Three small blades swing freely under a mower's disc, on pivots 75 mm from its axis, and together must cut a circle 200 mm across. Each pivot is a 6 mm shoulder under a 9.5 mm screw head, with a slot 1.2 mm high between head and disc. A guard wall stands at a radius of 103 mm. The disc turns at 3,000 rpm, in either direction, through wet grass, sand and the odd stone, and a blade that comes loose should carry as little energy as possible. Owners replace blades often; new mowers alone take 90,000 a year.

Centrifugal force holds the blade out, so it needs little stiffness. I make it 35 × 18 × 0.6 mm. It weighs about 2.5 g and pulls on its pivot with roughly 20 N, which is under 4 MPa beside the hole. The thin strip also leaves 0.6 mm of play in the slot, so it can swing and fold back at a stone.

The hole is 6.3 mm, loose on the 6 mm shoulder. The end beyond it reaches 24.6 mm, which puts the corners on the 100 mm radius and 3 mm from the guard.

Both long edges have a 2 mm bevel, so the blade cuts whichever way the disc turns. A land of 0.05 mm keeps each edge from being a feather that breaks at once.

Stainless 420 can be hardened and still resists wet grass. The blade is cropped from coil, hardened to 52 HRC and ground.

The model, in CadQuery:

```python
"""Blade. The origin lies on the pivot's axis, 75 mm from the disc's; x points away from the disc's axis, and z = 0 is the underside."""

import math
import cadquery as cq

def both(half):
    """A symmetric outline from its right half."""
    return [*half, *[(-x, *rest) for x, *rest in reversed(half) if x]]


CUT_D = 200
BLADE, BLADE_HOLE, BLADE_PIVOT_R, BLADE_BEVEL, BLADE_LAND = (35, 18, 0.6), 6.3, 75, 2, 0.05
BLADE_TIP = round(math.sqrt((CUT_D / 2) ** 2 - (BLADE[1] / 2) ** 2), 1) - BLADE_PIVOT_R

length, width, thick = BLADE
blade = (
    cq.Workplane("YZ")
    .workplane(offset=BLADE_TIP - length)
    .polyline(both([(width / 2, 0), (width / 2, BLADE_LAND), (width / 2 - BLADE_BEVEL, thick)]))
    .close()
    .extrude(length)
    .faces(">Z")
    .workplane(origin=(0, 0, 0))
    .hole(BLADE_HOLE)
)

result = blade
```
